Where a robot vacuum's removable dust bin hands its air to the duct, a seal has to close the gap against up to 10 kPa of suction. The bin's port is 20 mm wide and 18 mm high; the duct's opening opposite, 20 mm wide, starts 3.7 mm above the floor of the bin's well, and the port's centre lies 13.7 mm above that floor. Between the two faces, which both lean 0.6° so that the gap opens as the bin is lifted, 1.4 mm remains with the bin in place. Users lift the bin out after many runs, and 200,000 robots are built a year.

A moulded lip would need a groove and a tool of its own. A frame cut from foam sheet does the job, since the leaning walls ease the squeeze as the bin is lifted out.

The sheet is 2 mm thick. In the 1.4 mm gap it is pressed by 0.6 mm, or 30 %: enough to follow uneven walls, with little force against the hand.

The opening is 21 × 20 mm, slightly larger than the port, so no foam hangs into the air stream. The band is 3.5 mm wide, because only 3.7 mm of wall lies under the duct's opening. That makes the frame 28 × 27 mm outside, with 3 mm corner radii so that the corners do not peel as the bin slides.

CAD program (CadQuery, mm):

```python
"""Outlet gasket, drawn flat: x runs along the port's width, y up, and z from the bin's face toward the duct.

The origin is the port's centre on the bin's face, 13.7 above the floor of the bin's well.
"""

import cadquery as cq

OUTLET_W = 20
GASKET_H = 20
GASKET_BAND = 3.5
GASKET_T = 2


OUTLET_GASKET = ((OUTLET_W + 1) / 2, GASKET_H / 2, GASKET_BAND, 3)


def gasket(x, y, band, corner, thickness=GASKET_T):
    frame = (
        cq.Workplane("XY")
        .rect(2 * (x + band), 2 * (y + band))
        .extrude(thickness)
        .edges("|Z")
        .fillet(corner)
    )
    opening = cq.Workplane("XY").rect(2 * x, 2 * y).extrude(thickness).edges("|Z").fillet(1)
    return frame.cut(opening)


result = gasket(*OUTLET_GASKET)
```
